Design the toothed ring that drives a rubber track on a 3.6 t crawler. It goes on a hydraulic hub with a 250 mm pilot and a flange with twelve M12 threads on a 282 mm circle. The hub gives 3.5 kN m, 3.9 at peak.

The axle sits 185 mm from the track's inner face. The track's pitch is 45.3 mm, measured at the cord 16.7 mm outside that face. Its drive pockets are 30 mm long, 30 mm wide and 19 mm deep, and the rows of guide lugs either side of them stand 40 mm apart.

Mud and grit get in everywhere. It must come off without removing the hub. We need 200 a year.

The cord runs at 185 + 16.7 = 201.7 mm radius, and 2π x 201.7 / 45.3 gives 28 teeth.

The ring is 25 mm thick, which leaves 2.5 mm each side in the pockets and 7.5 mm to the guide lugs. The teeth are 16 mm high, so 3 mm stays free at the pocket's floor for grit. They taper from about 21.5 mm at the root to 8 mm at the tip, to enter and leave the pockets freely.

If one tooth takes the whole peak torque at its tip, 19.4 kN x 16 mm over a 21.5 x 25 mm root gives 161 MPa. C45 carries that and can be hardened against grit.

The outline is cut from plate; the bore is then turned, the ring hardened and the bore ground to 250.1 mm. A 2 mm lead-in on one side of the bore helps it over the pilot. Twelve 13.5 mm holes take the bolts from outside, so the hub stays on.

The model, in build123d:

```python
"""Sprocket."""

import math
from build123d import *

BELT_R = 185
TEETH = 28
SPROCKET_T, TOOTH_H, HUB_D, SPROCKET_PCD, SPROCKET_BOLTS, SPROCKET_LEAD_IN = 25, 16, 250, 282, 12, 2
CLEAR = {3: 3.4, 5: 5.5, 6: 6.6, 8: 9, 10: 11, 12: 13.5, 16: 17.5}
CUT = Mode.SUBTRACT


def polar(r, angle):
    return Vector(r * math.cos(math.radians(angle)), r * math.sin(math.radians(angle)))


def ring_of(pcd, count, start=0.0, centre=(0, 0)):
    return [tuple(Vector(centre) + polar(pcd / 2, start + 360 * k / count))[:2] for k in range(count)]


def joined(arcs):
    """A face bounded by arcs (start, middle, end) and the straight lines between them."""
    edges = []
    for (a, m, b), following in zip(arcs, arcs[1:] + arcs[:1]):
        if (a - b).length > 1e-6:
            edges.append(Edge.make_three_point_arc(a, m, b))
        if (b - following[0]).length > 1e-6:
            edges.append(Edge.make_line(b, following[0]))
    face = Face(Wire(edges))
    return face if face.normal_at().Z > 0 else -face


def outline(*corners):
    """A polygon of corners (x, y) or (x, y, fillet radius)."""
    points, arcs = [Vector(c[0], c[1]) for c in corners], []
    for k, corner in enumerate(corners):
        p, r = points[k], corner[2] if len(corner) > 2 else 0
        a, b = (points[k - 1] - p).normalized(), (points[(k + 1) % len(points)] - p).normalized()
        half = math.acos(max(-1, min(1, a.dot(b)))) / 2
        arcs.append((p + a * (r / math.tan(half)), p + (a + b).normalized() * (r / math.sin(half) - r), p + b * (r / math.tan(half))) if r else (p, p, p))
    return joined(arcs)


def holes(d, *points):
    """Round holes in the open sketch."""
    with Locations(*points):
        Circle(d / 2, mode=CUT)


with BuildPart() as part:
    with BuildSketch() as teeth:
        Circle(BELT_R)
        with PolarLocations(BELT_R, TEETH, 90):
            add(outline((-3, -12), (TOOTH_H, -4, 3), (TOOTH_H, 4, 3), (-3, 12)))
        fillet(teeth.vertices().filter_by(lambda v: math.hypot(v.X, v.Y) < BELT_R + 0.1), 3)
        Circle((HUB_D + 0.1) / 2, mode=CUT)
        holes(CLEAR[12], *ring_of(SPROCKET_PCD, SPROCKET_BOLTS))
    extrude(amount=SPROCKET_T)
    chamfer(part.faces().sort_by(Axis.Z)[0].inner_wires().sort_by(SortBy.LENGTH)[-1].edges(), SPROCKET_LEAD_IN)

result = part.part
```
